The last shaft of a small clockwork movement carries the air fan that governs its speed. It turns at about 4,200 rpm with less than 0.2 N mm, so friction matters more than strength.

Positions are from midway between the plates. The plates are 1.2 mm brass with inner faces at ±9 and 2 mm bearing holes. The plate at +9 goes on last, so its hole is countersunk to 2.6 mm on the inner face to find the pivot. The driving wheel has 80 teeth of module 0.3 with a profile shift of −0.3. It lies from −8.2 to −7.0 at 13.65 mm centres. The fan is a thin brass strip, 11 mm wide, from −5.5 to +5.5. The groove across its middle fits a 2.7 mm shaft. Indoors, oiled at assembly; 300 a year.

Centres of 13.65 mm at module 0.3 make 91 teeth in all, so the pinion has 11 leaves. It is hobbed directly on the turned steel arbor. A separate pinion would have to be bored and fixed at only 4 mm diameter.

The shaft beside the pinion is 2.7 mm, which fits the fan's groove and lies just under the tooth roots at 2.73 mm, so the hob can run out over it. The leaves run from −8.5 to −6.2 and overlap the wheel on both sides.

Both pivots are 1.94 mm, with 0.06 mm of clearance for oil, and stand 0.4 mm out of the plates. Shoulders at ±8.85 give 0.3 mm of end play. At the pinion's end a short 2.7 mm collar touches the plate, so the leaves never rub on it. The other shoulder is 3 mm, to bear on the plate outside the 2.6 mm countersink.

The part in build123d (millimetres):

```python
"""Fan arbor."""

import math
from build123d import *

PLATE_T, PLATE_X = 1.2, 9  # thickness; inner faces
END_PLAY, LEAD_IN = 0.3, 0.3
MAIN_STAGE = (0.6, 60, 10, 0.4)  # module, wheel, pinion, the pinion's shift
SECOND_STAGE = (0.6, 40, 10, 0.4)
FAST_STAGE = (0.3, 80, 11, 0.3)  # twice; 80 strokes a minute turn the fan at 4200 rpm, where its drag takes the spring's spare torque
BACKLASH, TOPPING = 0.04, 0.1  # the pinions' leaves are topped by so many modules, which leaves them a land of 0.4 module
WHEEL_T, FAST_WHEEL_T = 1.5, 1.2
MAIN_WHEEL_X, SECOND_WHEEL_X, THIRD_WHEEL_X, FOURTH_WHEEL_X = -0.25, 4.3, 6.8, -8.2
SECOND_BORE = 4.8
FAST_BORE = 3.5
FAST_SHAFT = 2.7
FAST_SHOULDER = 3
SECOND_PIVOT = 3.5
CRANK_PIVOT = 2.5
FAST_PIVOT = 2
PLAY, TIGHT = 0.06, 0.04
LINK_T = 1.5
CRANK_X = 10.5
ECCENTRIC_L = 8.5


def polar(radius, angle):
    return Vector(radius * math.cos(math.radians(angle)), radius * math.sin(math.radians(angle)))


SHOULDER_X = PLATE_X - END_PLAY / 2
PLATE_OUT = PLATE_X + PLATE_T
PIVOT_END = PLATE_OUT + 0.4


def tip_d(module, teeth, shift):
    """Pinions have their shift outward, and are topped."""
    return module * (teeth + 2 + 2 * shift - 2 * TOPPING * (shift > 0))


def toothed(module, teeth, shift):
    """Involute teeth of 20 degrees; one points along x."""
    pressure = math.radians(20)
    base, tip = module * teeth / 2 * math.cos(pressure), tip_d(module, teeth, shift) / 2
    root, involute = module * (teeth / 2 + shift - 1.25), lambda a: math.tan(a) - a
    half = lambda r: math.degrees((math.pi / 2 + 2 * shift * math.tan(pressure) - BACKLASH / module) / teeth + involute(pressure) - involute(math.acos(min(base / r, 1))))
    low, pitch, edges = max(base, root + 0.45 * module), 360 / teeth, []
    for middle in (k * pitch for k in range(teeth)):
        for way in (-1, 1):
            edges.append(Edge.make_three_point_arc(*(polar(r, middle + way * half(r)) for r in (low, (low + tip) / 2, tip))))
        edges.append(Edge.make_three_point_arc(*(polar(tip, middle + way * half(tip)) for way in (-1, 0, 1))))
        edges.append(Edge.make_three_point_arc(*(polar(r, middle + a) for r, a in ((low, half(low)), (root, pitch / 2), (low, pitch - half(low))))))
    return Face(Wire(edges))


def stepped(steps, bore=0.0, lead=LEAD_IN):
    """The half section of a turned piece from (z, diameter) at the start of each step and (z,) at the end; both ends have a lead-in, and so has a press seat."""
    points = [(r[1] / 2, z) for r, after in zip(steps, steps[1:]) for z in (r[0], after[0])]
    for k in range(1, len(points) - 1, 2):
        if 0 < points[k][0] - points[k + 1][0] < 0.1:
            points[k + 1] = (points[k + 1][0], points[k][1] + 0.3)
    (r0, z0), (r1, z1) = points[0], points[-1]
    return [(bore / 2, z0), (r0 - lead, z0), (r0, z0 + lead), *points[1:-1], (r1, z1 - lead), (r1 - lead, z1), (bore / 2, z1)]


def turned(section):
    with BuildPart() as piece:
        with BuildSketch(Plane.XZ):
            Polygon(*section, align=None)
        revolve(axis=Axis.Z)
    return piece.part


def pinion_d(stage):
    return tip_d(stage[0], stage[2], stage[3])


SECOND_PINION_X = MAIN_WHEEL_X - 0.1
PINION_ARBORS = {
    "second": (MAIN_STAGE, SECOND_PINION_X, SECOND_WHEEL_X, [(-PIVOT_END, SECOND_PIVOT - PLAY), (-SHOULDER_X, SECOND_BORE - 0.3), (SECOND_PINION_X, pinion_d(MAIN_STAGE)), (SECOND_WHEEL_X, SECOND_BORE + TIGHT),
                                                              (SECOND_WHEEL_X + WHEEL_T + 0.3, SECOND_BORE - 0.1), (SHOULDER_X, SECOND_PIVOT - PLAY), (CRANK_X + ECCENTRIC_L,)]),
    "crank": (SECOND_STAGE, 3.6, THIRD_WHEEL_X, [(-CRANK_X - LINK_T, CRANK_PIVOT - PLAY), (-6, FAST_BORE), (3.6, pinion_d(SECOND_STAGE)), (THIRD_WHEEL_X, FAST_BORE + TIGHT),
                                                  (SHOULDER_X, CRANK_PIVOT - PLAY), (CRANK_X + LINK_T,)]),
    "fourth": (FAST_STAGE, 6.1, 8.4, [(-PIVOT_END, FAST_PIVOT - PLAY), (-SHOULDER_X, FAST_BORE + TIGHT), (FOURTH_WHEEL_X + FAST_WHEEL_T, pinion_d(FAST_STAGE)), (-6, FAST_SHAFT), (6.1, pinion_d(FAST_STAGE)),
                                      (8.4, FAST_SHOULDER), (SHOULDER_X, FAST_PIVOT - PLAY), (PIVOT_END,)]),
    "fan": (FAST_STAGE, -8.5, -6.2, [(-PIVOT_END, FAST_PIVOT - PLAY), (-SHOULDER_X, FAST_SHAFT), (-8.5, pinion_d(FAST_STAGE)), (-6.2, FAST_SHAFT), (7.5, FAST_SHOULDER), (SHOULDER_X, FAST_PIVOT - PLAY), (PIVOT_END,)])}
name = "fan"

(module, _, leaves, shift), start, end, steps = PINION_ARBORS[name]
teeth = toothed(module, leaves, shift)
with BuildPart() as arbor:
    add(turned(stepped(steps)))
    with BuildSketch(Plane.XY.offset(start)):
        Circle(module * leaves)
        add(teeth, mode=Mode.SUBTRACT)
    extrude(amount=end - start, mode=Mode.SUBTRACT)

result = arbor.part
```
